A floor jack's pump handle swings on two short pins, one in a 12 mm steel plate on each side; one design should serve both, 2,000 a year. From a plate's outer face inward, the plate has a reamed 20 mm hole, the handle's cast-iron leg lies at 12.5 to 48 mm with a 16 mm bore, and a universal joint turns from 62 mm on. On the right-hand side only, a 6 mm pedal lever with a 16.4 mm hole also swings on the pin, at 48.8 to 54.8 mm, and must be kept from sliding off. The pump loads the left leg with about 8 kN, the pedal about 2 kN. The legs must be free to swing 63°, and the pins may not work loose.

Each pin stands out from its plate as a cantilever, so it needs a firm seat and a strong steel. It is turned from quenched and tempered 42CrMo4 and blackened.

The seat is 20.05 mm for a press fit in the 20 mm hole. A 28 mm head, 5 mm thick, stops against the plate's outer face and sets the depth. The journal steps down to 15.9 mm at the plate's inner face, so it passes the hole freely before the seat bites. With 8 kN at the middle of the leg, 18 mm from the plate, it bends to about 370 MPa.

The pin reaches 59.5 mm inward, through leg and pedal, and stops 2.5 mm short of the universal joint. A groove 12 mm in diameter, just beyond the pedal, takes a standard E-clip. On the left it stays empty, which costs less than keeping two kinds of pin.

The model, in OpenSCAD:

```openscad
// Pivot pin. z = 0 is the underside of its head; the seat is pressed into the plate.

$fn = 96;

FIT = 0.1;
PLATE = 12;
BASE_HALF = 60;
HINGE_D = 16;
HINGE_SEAT = 20;
PEDAL_X = 17.2;

// Half section of a round piece about z, from [diameter, z] corners.
module half(points) {
    polygon([for (p = points) [p[0] / 2, p[1]]]);
}

function groove(d, root, start, width) =
    [[d, start], [root, start], [root, start + width], [d, start + width]];

PIVOT_HEAD = [28, 5];
PIVOT_PIN_L = BASE_HALF + PLATE - PEDAL_X + 4.7;
PEDAL_CLIP = PEDAL_X - 0.2;  // the face of the E-clip DIN 6799 12 that keeps the pedal

module pin() {
    d = HINGE_D - FIT;
    seat = HINGE_SEAT + 0.05;
    head = PIVOT_HEAD[0];
    high = PIVOT_HEAD[1];

    rotate_extrude()
        half([
            [0, -PIVOT_PIN_L], [d - 1, -PIVOT_PIN_L], [d, 0.5 - PIVOT_PIN_L],
            each groove(d, 12, PEDAL_CLIP - 1.35 - BASE_HALF - PLATE, 1.35),
            [d, -PLATE], [seat - 1, -PLATE], [seat, 0.5 - PLATE], [seat, 0],
            [head, 0], [head, high - 1], [head - 2, high], [0, high]
        ]);
}

pin();
```
